A folding arm must lock at both ends of its swing, and a finger from below must free it. We need the pin that does this, 600 a year, four to an aircraft.

Heights count from the top face of the hub's bottom plate, which is 2 mm thick. The plate has a 7 mm hole at each end of the swing, and a curved slot 3 mm wide joins the two. The arm's root slides 0.5 mm above the plate. It has an upright 8 mm bore, open below, whose roof is at +10 mm. A compression spring (4.8 mm outside, 12.5 mm free, 1.15 N/mm) pushes down from that roof. It should give about 4 N when latched and no more than 7 N when pressed.

A push on the arm loads the pin sideways with 377 N. Nothing may hang lower than −10 mm. The pin works outdoors, among dust and grass.

The pin must be round, hard-wearing and rustproof, so I turn it from 303 stainless bar. A 7.95 mm collar guides it in the root, and a 6.95 mm nose fills the plate's hole. The shoulder between them rests on the plate. The side load shears the solid nose with 377 / 37.9 = 10 MPa.

The collar ends at +7.5 mm, so the bore's roof stops the pin after 2.5 mm. By then the nose is 0.5 mm clear of the plate. A 2.5 mm neck below it runs along the 3 mm slot while the arm swings, which keeps the button within reach underneath. The button is 6.5 mm across, so the whole pin goes in from above through the 7 mm hole. It ends at −6.8 mm.

The spring stands in a 5.2 mm hole with its floor at +1 mm. That makes it 9 mm long when latched, for 4 N, and 6.5 mm when pressed, for 6.9 N.

The model, in FreeCAD:

```python
"""Latch pin. z = 0 is halfway between the hub's plates, 11.5 mm above the top face of the bottom plate."""

import FreeCAD as App
import Part
from FreeCAD import Vector

LEAD_IN = 0.4
PLATE_T, HUB_GAP = 2, 23
PLATE_IN, PLATE_OUT = HUB_GAP / 2, HUB_GAP / 2 + PLATE_T
LATCH_BORE, LATCH_HOLE, LATCH_PLAY, LATCH_TRAVEL, LATCH_ROOF = 8, 7, 0.05, 2.5, -1.5  # the pin's collar runs in the root, and its nose stands in the bottom plate
BUTTON_D = 6.5
BUTTON_T = 2
BUTTON_NECK = 2.5
SPRING_FITTED = 9
SPRING_BORE = 5.2


def revolved(profile):
    """A solid of revolution about z from (radius, z) corners."""
    points = [Vector(r, 0, z) for r, z in profile]
    face = Part.Face(Part.makePolygon(points + points[:1]))
    return face.revolve(Vector(0, 0, 0), Vector(0, 0, 1), 360)


LATCH_TOP_Z, BUTTON_Z = LATCH_ROOF - LATCH_TRAVEL, -PLATE_OUT - LATCH_TRAVEL - 0.3

collar, nose, neck, button, low, seat = (LATCH_BORE - LATCH_PLAY) / 2, (LATCH_HOLE - LATCH_PLAY) / 2, BUTTON_NECK / 2, BUTTON_D / 2, BUTTON_Z - BUTTON_T, LATCH_ROOF - SPRING_FITTED

result = revolved([(0, low), (button - LEAD_IN, low), (button, low + LEAD_IN), (button, BUTTON_Z), (neck, BUTTON_Z), (neck, -PLATE_OUT), (nose - 0.2, -PLATE_OUT), (nose, 0.2 - PLATE_OUT), (nose, -PLATE_IN),
                   (collar, -PLATE_IN), (collar, LATCH_TOP_Z - LEAD_IN), (collar - LEAD_IN, LATCH_TOP_Z), (SPRING_BORE / 2, LATCH_TOP_Z), (SPRING_BORE / 2, seat), (0, seat)])
Part.show(result)
```
